A short roller chain in a robot's wheel drive needs a roller to take up its slack. Design the rolling part.

It turns on a fixed steel tube, 12.7 mm in outside diameter and 26 mm long, between two steel washers. Datum: the inner washer's face. The chain is 06B, 10.8 mm wide, with its middle 15.7 mm from the datum, and runs at up to 1.4 m/s. The fixed tube can be shifted 10 mm toward the chain and 2 mm away from it.

In one direction of drive the roller only guides a slack strand. In the other, at full torque and with a badly worn chain, it is pressed with up to 0.7 kN for a moment. It gets chain oil at best. Keep the outside below 24 mm in diameter. Two a year, and they may wear out before the chain does.

The chain's plates run on this piece, so it should be softer than they are and slide on steel without regular grease. Acetal does both and turns easily from bar.

The bore is 13 mm, 0.3 mm over the fixed tube. The length is 25.4 mm in a 26 mm gap, which leaves 0.6 mm of end play, so tightening the washers cannot pinch it. The chain covers only 10 to 21 mm from the datum, well inside both ends.

At 19 mm outside, the wall is 3 mm. In the worst burst the bore carries 700 / (13 × 25.4) = 2.1 MPa. At nearly 1 m/s that is too much for long running, but it lasts only moments; wear shows first here, on the cheapest piece. One outer edge has a 1 mm chamfer.

The part in OpenSCAD (millimetres):

```openscad
// Tensioner sleeve.

$fn = 96;

TENSIONER_D = 19;
TENSIONER_BORE = 13;
TENSIONER_L = 25.4;
CHAMFER = 1;

module sleeve() {
    rotate_extrude()
        polygon([
            [TENSIONER_BORE / 2, 0],
            [TENSIONER_D / 2, 0],
            [TENSIONER_D / 2, TENSIONER_L - CHAMFER],
            [TENSIONER_D / 2 - CHAMFER, TENSIONER_L],
            [TENSIONER_BORE / 2, TENSIONER_L]
        ]);
}

sleeve();
```
